- Keeps a stop lever at its height on an upright neck shaft, below a ball bearing.
- Datum: the lever's top face. The bearing's inner ring begins 8.3 mm above it.
- Shaft: 19.98 mm in diameter.
- The inner ring is 28.2 mm across, with a rubber seal round it that must not be touched.
- The lever's bore has a 0.5 mm chamfer. A 6 mm key ends 0.5 mm below the datum.
- The part turns with shaft, ring and lever. The head's weight goes into another bearing, so only light axial forces arrive here.
- Damp air, some grease.
- 20 a year.

This is a spacer between two faces, so its length matters most: 8.3 mm. It is faced, drilled and parted off S235 bar on the lathe, tumbled to take off the burrs, and zinc-plated against damp.

The outside is 25 mm. That stays 1.6 mm inside the ring's rim all round, so the sleeve presses on the part that turns with it and never rubs on the seal. It still covers the lever's chamfer, which opens to 21 mm, and leaves a 2 mm wide seat on its face.

The bore of 20.5 mm slides over the shaft with 0.5 mm of play and needs no reaming, because the sleeve doesn't have to centre anything. There is no keyway: the key stops short of it.

CAD program (OpenSCAD, mm):

```openscad
// Neck sleeve, standing on the lever's top face at z = 0.
//
// The heights add up the drive that turns the neck (motor, crank, rod, rocker
// and slip hub), which sets the lever's height. Only the sleeve's length comes
// from them.

$fn = 96;

INSERT_SHORT = 12.7;
FLANGE_I = 15;
ROD_END_B = 12;  // ball width
SPINDLE_SEAT = 10;
SLIP_FLANGE = 8;
LINING = 2;
NECK_PLATE_Z = 640;
DISTANCE_D = 25;
DISTANCE_BORE = 20.5;
CRANK_THICK = 10;
ROCKER_THICK = 6;
SPACER_SEAT = [12.1, 2];
CRANK_SPACER_L = 14;
ROCKER_SPACER_L = 4;
NECK_STOP_THICK = 8;
CRANK_SEAT_Z = SPINDLE_SEAT + CRANK_THICK - SPACER_SEAT[1];
BALL_Z = CRANK_SEAT_Z + CRANK_SPACER_L + ROD_END_B / 2;  // the rod's plane, from the motor's seat
ROCKER_OFF = ROD_END_B / 2 + ROCKER_SPACER_L - SPACER_SEAT[1] + ROCKER_THICK / 2;  // the rocker's middle, from the rod's plane
HEAD_ROCKER_Z = NECK_PLATE_Z - BALL_Z + ROCKER_OFF;
SLIP_MIDDLE = SLIP_FLANGE + LINING + ROCKER_THICK / 2;
NECK_STOP_Z = HEAD_ROCKER_Z + SLIP_MIDDLE + NECK_STOP_THICK / 2;
NECK_SLEEVE_Z = NECK_STOP_Z + NECK_STOP_THICK / 2;
NECK_SLEEVE_L = NECK_PLATE_Z + FLANGE_I - INSERT_SHORT - NECK_SLEEVE_Z;
eps = 0.01;

module tube(d, bore, length) {
    difference() {
        cylinder(d = d, h = length);
        translate([0, 0, -eps])
            cylinder(d = bore, h = length + 2 * eps);
    }
}

tube(d = DISTANCE_D, bore = DISTANCE_BORE, length = NECK_SLEEVE_L);
```
